This is the carrying loop of a rescue tool weighing about 20 kg. It is welded to an 8 mm steel plate whose middle plane lies 56.5 mm behind the tool's axis. The plate's two ends are hollowed to a radius of 9.6 mm, with centres 173 mm apart. From there the loop runs forward round a 105 mm thick round body, 6° off square to the plate, and must leave 50 mm in front of the body for a gloved hand. It must stand a 500 N jerk along the tool's axis. Use is outdoors, in rain and mud, and 500 are made a year.

Steel tube gives a round hold and bends in one piece, so the loop is S355 tube of 18 × 1.5 mm, which fits the plate's hollow ends. It is powder coated after welding, and a ribbed plastic plug then shuts each end of the tube against rain and mud.

The legs are 172 mm apart between centres. The front bar lies 170 mm from the plate's middle: 170 × cos 6° less 56.5, 52.5 and the tube's own 9 mm leaves 51 mm for the hand. The bends have a radius of 54 mm, three tube diameters, which keeps the thin wall from buckling and leaves a 64 mm straight in front.

Each leg takes 250 N at 166 mm from the plate's face. That is 41.5 Nm on a section modulus of 296 mm³, or 140 MPa against a yield of 355 MPa. The legs run 15 mm past the plate's middle, so a weld fits on both faces.

The model, in CadQuery:

```python
"""Handle. The origin lies in the plate's middle plane, midway between the legs, not on the tool's axis.
The front is toward -Y, and the loop lies flat in XY, without its 6 degree lean."""

import cadquery as cq

HANDLE_X = 86
HANDLE_R = 54
HANDLE_D = 18
HANDLE_WALL = 1.5
HANDLE_FRONT = -170
HANDLE_BACK = 15

path = (
    cq.Workplane("XY")
    .moveTo(-HANDLE_X, HANDLE_BACK)
    .lineTo(-HANDLE_X, HANDLE_FRONT + HANDLE_R)
    .tangentArcPoint((HANDLE_R, -HANDLE_R))
    .lineTo(HANDLE_X - HANDLE_R, HANDLE_FRONT)
    .tangentArcPoint((HANDLE_R, HANDLE_R))
    .lineTo(HANDLE_X, HANDLE_BACK)
)

handle = (
    cq.Workplane("XZ", origin=(-HANDLE_X, HANDLE_BACK, 0))
    .circle(HANDLE_D / 2)
    .circle(HANDLE_D / 2 - HANDLE_WALL)
    .sweep(path)
)

result = handle
```
